Finished aluminium work must not be marked by the steel bolt that clamps it, so a replaceable contact piece goes on the bolt's head. That head is a 13 mm hexagon. Its face has a central hole, 6 mm across and 3 mm deep, with a 0.3 mm chamfer at the mouth and an undercut of 6.5 mm over the last 1.6 mm. The piece presses on the work with 302 N in normal use and 603 N at most, wet with coolant, and must stay on when the arm lifts. 3,000 a year are needed.

PTFE is softer than aluminium and unharmed by coolant. It is turned from rod, stem first, in one small part without tooling.

The disc is 10 mm across, inside the hexagon's flats, and 3 mm thick. Its rim is rounded 0.5 mm so that no edge digs in, which leaves a flat of 9 mm. The pressure is 302 / 63.6 = 4.7 MPa in normal use and 9.5 MPa at most. PTFE creeps if held long at the higher figure, so the pad is a wearing part.

The stem is 6.1 mm across for a press fit in the 6 mm hole. It is 3 mm long, so its end and the disc's rim both bear on the steel. The last 1.5 mm is a barb that tapers from 6.45 to 5.7 mm: it squeezes in and then catches behind the undercut's edge.

CAD program (OpenSCAD, mm):

```openscad
// Pad.

$fn = 96;

PAD_D = 10;
PAD_H = 3;
PAD_R = 0.5;
STEM_HOLE_D = 6;
STEM_HOLE_DEPTH = 3;
UNDERCUT_D = 6.5;
STEM_D = STEM_HOLE_D + 0.1;  // press fit; stem and rim both bear
STEM_L = STEM_HOLE_DEPTH;
BARB_D = UNDERCUT_D - 0.05;  // catches in the undercut
BARB_TIP_D = 5.7;
BARB_L = 1.5;

module pad() {
    rotate_extrude()
        polygon(concat(
            [[0, 0]],
            // rounded bottom rim
            [for (i = [0 : 24])
                let (a = -90 + i * 90 / 24)
                [PAD_D / 2 - PAD_R + PAD_R * cos(a), PAD_R + PAD_R * sin(a)]],
            [
                [PAD_D / 2, PAD_H],
                // stem
                [STEM_D / 2, PAD_H],
                [STEM_D / 2, PAD_H + STEM_L - BARB_L],
                // barb
                [BARB_D / 2, PAD_H + STEM_L - BARB_L],
                [BARB_TIP_D / 2, PAD_H + STEM_L],
                [0, PAD_H + STEM_L]
            ]
        ));
}

pad();
```
